A rocking spring cylinder on a robot needs its rear end closed against dust. The springs do not press on this cover, and its weight hardly matters, as it sits close to the pivots.

Use the joint face as z = 0, with z outward. The cylinder is 286 mm across there, with a 250 mm mouth and eight M8 threads, 16 mm deep, on a 268 mm circle. The springs push a piston, 246 mm across, toward the cover with nearly 10 kN or more, and a screw on the centre line holds it to its rod. At the end of the stroke the piston stops 2.7 mm short of the joint face, and the screw's head, 24 mm across, comes 13.3 mm past it. Fitters must be able to grease the springs without taking the cover off, through M10 × 1 threads. We build 1,500 cylinders a year.

With no spring load, the cover only has to be tight, roomy and cheap. Iron, sand cast, does that, and only the joint face and the holes need machining.

The rim is 286 mm across and 14 mm thick. It bears on the 18 mm wide ring between the cylinder's mouth and its outside. Further in, it reaches over the piston's edge, down to an opening of 227 mm, and clears the piston by 2.7 mm. The M8 heads are sunk to 11 mm above the joint, so each has a flat seat on the raw casting.

The middle is domed to 44 mm outside and 34 mm inside. That clears the 13.3 mm screw head with room for grease, and leaves a 10 mm wall. Two M10 × 1 holes, one central and one 55 mm off centre, open the room behind the piston for greasing. The springs lie beyond the piston, so the grease must pass the gap round it, 2 mm wide in the mouth. Each hole has a spot face so that its plug seals. The sides of dome and hollow slope, so pattern and core draw straight.

Whoever takes the cover off and undoes the screw behind it lets the springs throw the piston out, and a bare cover would not tell them. So an engraved aluminium plate, 100 × 50 mm and 1 mm thick, lies on the flat of the dome, on the side away from the off-centre hole: springs under load, do not undo the screw inside. It goes on after painting, with four round-headed grooved pins, 3 × 6 mm, since glue may let go where grease is about. Their holes are blind, 6 mm deep, and leave over 3 mm of the wall, so the cover stays tight.

The model, in CadQuery:

```python
"""Balancer lid."""

import math
import cadquery as cq

STOCK = 4  # left on a casting's machined faces

BALANCER_D = 286
LID_RIM, LID_HEIGHT, LID_WALL = 14, 44, 10
LID_PLUGS = [(0, 0), (0, 55)]  # to grease the springs by
LID_PLATE_PINS = [(x, y) for x in (-45, 45) for y in (-65, -25)]  # blind, for the warning plate of 100 x 50
PIN_D, PIN_DEPTH = 3, 6


def outline(corners):
    """A sketch through corners (x, y) or (x, y, radius)."""
    points = [corner[:2] for corner in corners]
    sketch = cq.Sketch().polygon(points + points[:1])
    for x, y, *radius in corners:
        if radius:
            sketch = sketch.vertices(cq.selectors.NearestToPointSelector((x, y, 0))).fillet(radius[0]).reset()
    return sketch


def turned(profile):
    """The profile (r, z) or (r, z, radius), revolved about the Z axis."""
    return cq.Workplane("XZ").placeSketch(outline(profile)).revolve(360, (0, 0, 0), (0, 1, 0))


def balancer_lid_body():
    r = BALANCER_D / 2
    return turned([(0, -STOCK), (r, -STOCK), (r - 1, LID_RIM, 4), (r - 18, LID_RIM + 2, 4), (r - 34, LID_HEIGHT, 16), (0, LID_HEIGHT)])


def balancer_lid_core():
    r = BALANCER_D / 2
    return turned([(0, -30), (r - 31, -30), (r - 28, -STOCK), (r - 41, LID_HEIGHT - LID_WALL, 8), (0, LID_HEIGHT - LID_WALL)])


lid = balancer_lid_body().cut(balancer_lid_core())

# the machined underside
facing = cq.Workplane("XY").circle((BALANCER_D + 8) / 2).extrude(-(STOCK + 2))
lid = lid.cut(facing, clean=False)

# M8 screws, their heads sunk into the rim
lid = (
    lid.copyWorkplane(cq.Workplane("XY", origin=(0, 0, LID_RIM - 3 + 16)))
    .polarArray(268 / 2, 22.5, 360, 8)
    .cboreHole(9, 15, 16, clean=False)
)

# M10 x 1 plugs and their seats
lid = (
    lid.copyWorkplane(cq.Workplane("XY", origin=(0, 0, LID_HEIGHT + 1)))
    .pushPoints(LID_PLUGS)
    .cboreHole(10, 26, 3, clean=False)
)

# drilled pin holes with conical ends
point = PIN_D / 2 * math.tan(math.radians(20))
pin = turned([(0, -PIN_DEPTH - point), (PIN_D / 2, -PIN_DEPTH), (PIN_D / 2, 0), (0, 0)])
for x, y in LID_PLATE_PINS:
    lid = lid.cut(pin.translate((x, y, LID_HEIGHT)), clean=False)

result = lid
```
